Three swinging blades of a robotic mower hang under this rotor, on M4 screws at 55 mm radius, 120 degrees apart. It turns at 3,000 rpm; each blade pulls outward with 27 N, and the motor gives up to 0.3 Nm. Heights are from the face that the blades hang under. The motor's hub has a 20 mm shoulder at 14 mm height, and below it a pilot 13 mm across with flats 10 mm apart, 2.95 mm long, then an M8 stud for a washer and lock nut that together need 10.8 mm. Nut and washer must not hang below the blade face. The screws go into brass inserts 6 mm long and 5 mm across. At the highest cut a fixed screw end comes down to 3.9 mm; its nut reaches to 68.5 mm from the axis. Wet grass and the odd stone are normal. Production is 20,000 a year.

The hub's shoulder is 14 mm above the blades, and the nut has to hide between, so the disc is dished: its middle is raised by 11 mm and is 3 mm thick. Washer and nut, 10.8 mm together, then end 0.2 mm above the blade face.

The outside radius is 65 mm. That leaves 3.5 mm to the fixed screw's nut, and lets the disc have a rim 6 mm high that stiffens its 3 mm floor. The blades are hung well within that rim.

I mould it in PA6-GF30, which is stiff and light, so it stores little energy. Bosses, 10 mm across at their tops and 9.5 mm high, hold the inserts, with 2.7 mm of wall round each 4.6 mm hole. The holes are blind, 7.5 mm deep, so the melted-in insert has room below it and no water passes through. Each hole is 0.4 mm narrower than its 5 mm insert: in a hole as wide as the insert, the knurl would have no plastic to melt into and a blade could fly off with its screw and insert. The centre hole has flats 10.1 mm apart, which carry the torque without relying on the nut.

The model, in CadQuery:

```python
"""Disc."""

import math
import cadquery as cq

WALL = 3
DRAFT = 0.6
PIVOT_R = 55
DISC_R, DISC_DISH = 65, 11
CUTTER_HUB = (20, 16, 13, 14.5)
HUB_FLATS = 10


def flatted(d, flats, z0, z1):
    bar = cq.Workplane("XY", origin=(0, 0, z0)).rect(2 * d, flats).extrude(z1 - z0)
    return cq.Workplane("XY", origin=(0, 0, z0)).circle(d / 2).extrude(z1 - z0).intersect(bar)


disc = (
    cq.Workplane("XZ")
    .polyline([(0, DISC_DISH), (39, DISC_DISH), (43, 0), (DISC_R, 0), (DISC_R - 0.1, 6), (DISC_R - 2.2, 6), (DISC_R - 2.3, WALL), (45, WALL),
               (41, DISC_DISH + WALL), (0, DISC_DISH + WALL)])
    .close()
    .revolve(360, (0, 0, 0), (0, 1, 0))
)
disc = disc.edges("%CIRCLE").filter(lambda e: round(e.radius(), 3) in (39, 45)).fillet(1)
disc = disc.edges("%CIRCLE").filter(lambda e: round(e.radius(), 3) in (41, 43)).fillet(3)

spots = cq.Workplane("XY").polarArray(PIVOT_R, 30, 360, 3)
peg = cq.Solid.makeCone(5 + 8.5 * math.tan(math.radians(DRAFT)), 5, 8.5, cq.Vector(0, 0, 1))
disc = disc.union(spots.eachpoint(lambda loc: peg.moved(loc)))
disc = disc.cut(spots.circle(4.6 / 2).extrude(7.5))  # 0.4 under the insert, so that its knurl melts into the wall
disc = disc.cut(flatted(CUTTER_HUB[2] + 0.1, HUB_FLATS + 0.1, DISC_DISH, DISC_DISH + WALL))

result = disc
```
